Insulate the copper of a 460 V motor winding from the walls of its stator slots. There are 24 slots per motor and 3,000 motors, so 72,000 pieces a year.

The slot, measured from the stator's axis, runs from 38 to 50 mm radius. It is 9 mm wide at the outer end, with 1.5 mm corner radii, and its flanks close toward the axis at 7.5 degrees each. The core is 90 mm long, with sharp stamped edges at both ends where the coils turn out. The end coils start 48 mm from the core's middle.

Coils are drawn in from the axis side, and a separate wedge then shuts that side. Varnish soaks the whole winding afterwards. Space in the slot is scarce. Expect 155 °C at the hottest point.

Two things compete here: voltage strength and slot room. Aramid paper serves both, since a thin sheet holds the voltage, bears 155 °C and takes up varnish. Pieces are die cut from sheet and folded hot into a channel, which suits 72,000 a year.

The paper is 0.25 mm thick. Even the full 460 V across it is only 1.8 kV/mm. It takes about 8 mm² of a slot of 88 mm², or 9%.

The section is a U that follows the slot: two flanks at 7.5 degrees and a bottom with 1.5 mm outer corner radii, so it lies flat on the iron. The side toward the axis stays open for the coils.

The length is 96 mm. The liner stands 3 mm out of the core at each end, which keeps the wire off the stamped edges and stops where the end coils begin.

CAD program (CadQuery, mm):

```python
"""Slot liner."""

import math

import cadquery as cq

SLOTS = 24
SLOT_IN = 38
SLOT_OUT = 50
SLOT_W = 9
SLOT_R = 1.5
LINER_T = 0.25
LINER_L = 96


def slot_shape(inset=0):
    """A stator slot between parallel teeth, or the room inside its liner."""
    slope = math.radians(180 / SLOTS)
    x_out = SLOT_OUT - inset
    y_out = SLOT_W / 2 - inset * math.tan(slope) - inset / math.cos(slope)
    y_in = y_out - (x_out - SLOT_IN) * math.tan(slope)
    return (
        cq.Workplane("XY")
        .polyline([(SLOT_IN, -y_in), (x_out, -y_out), (x_out, y_out), (SLOT_IN, y_in)])
        .close()
        .extrude(LINER_L / 2, both=True)
        .edges("|Z and >X")
        .fillet(SLOT_R - inset)
    )


liner = slot_shape().cut(slot_shape(LINER_T))

result = liner
```
